A robot's lead battery, 1.7 kg, must stay put over door sills and when the robot is carried tilted, yet come out by hand without tools. Design what holds it down.

With the middle of the battery's underside as datum, the battery is 151 mm wide, 94 mm deep and 51 mm high. It stands on pads that begin 32 mm to each side, so the middle is free down to the tray's floor, 3 mm below. The tray's front and rear walls have outer faces 50.5 mm from the middle. Each wall has an opening 57 mm wide from the tray's floor up to the datum, and its top is notched to the same width, down to 10 mm above the datum.

Allow for a shock of 5 g, which is 83 N. Dry indoor use, 30 a year.

A rigid clamp would need a catch and an exact battery height. A strap adjusts itself, so I use 1 mm woven webbing, laser-cut to length and laid round the battery.

It is 55 mm wide, which leaves 1 mm a side in the 57 mm openings. It runs under the battery in the 3 mm space, out through both walls, up their outer faces and over the top. Pulled tight, it draws the battery down on its pads and pulls up on the walls.

The two ends lap by 54 mm on top, with 2 mm between them for a pair of sewn hook and loop tapes, 50 mm square. I estimate that these hold about 150 N against the 83 N of the shock; a pull test should confirm it. The strap is about 365 mm long.

The part in FreeCAD (millimetres):

```python
"""Battery strap. Runs under the tray's front and rear walls and over the battery, which it draws down on the pads so that it can't slide; its ends lap over their tapes. Origin under the battery."""

import FreeCAD as App
import Part
from FreeCAD import Vector

BATTERY = (151, 94, 51)
TRAY_T = 2
TRAY_PLAY = 1.5  # a side, for a battery that is 2 over its nominal size
TRAY_HALF_Y = BATTERY[1] / 2 + TRAY_PLAY + TRAY_T
WEBBING_T, WEBBING_R, STRAP_W = 1, 2, 55
STRAP_LAP, TAPE = 54, (50, 50, 1)  # hook tape on one end and loop tape on the other, which hold about 150 N


def bent_section(middle_line, thickness, inner_radius):
    """The section of a bent sheet or strap. Its bends are square and all turn the same way."""
    middle_radius = inner_radius + thickness / 2
    steps = [(b - a).normalize() for a, b in zip(middle_line, middle_line[1:])]
    sides, starts, ends = [], [], []
    for radius in (inner_radius, inner_radius + thickness):
        outward = radius - middle_radius
        point = middle_line[0] - steps[1] * outward
        starts.append(point)
        side = []
        for corner, before, after in zip(middle_line[1:-1], steps, steps[1:]):
            centre = corner + (after - before) * middle_radius
            bend_start = centre - after * radius
            bend_mid = centre + (before - after).normalize() * radius
            bend_end = centre + before * radius
            side.append(Part.LineSegment(point, bend_start).toShape())
            side.append(Part.Arc(bend_start, bend_mid, bend_end).toShape())
            point = bend_end
        end = middle_line[-1] + steps[-2] * outward
        side.append(Part.LineSegment(point, end).toShape())
        ends.append(end)
        sides.append(side)
    inner, outer = sides
    start_edge = Part.LineSegment(*starts).toShape()
    end_edge = Part.LineSegment(*ends).toShape()
    return Part.Face(Part.Wire(inner + [end_edge] + outer[::-1] + [start_edge]))


mid = WEBBING_T / 2
y, top, bottom = TRAY_HALF_Y + mid, BATTERY[2] + mid, -WEBBING_R - mid
lap = top + WEBBING_T + 2 * TAPE[2]
line = [(-STRAP_LAP / 2, top), (y, top), (y, bottom), (-y, bottom), (-y, lap), (STRAP_LAP / 2, lap)]
section = bent_section([Vector(-STRAP_W / 2, *point) for point in line], WEBBING_T, WEBBING_R)
strap = section.extrude(Vector(STRAP_W, 0, 0))

result = strap
Part.show(result)
```
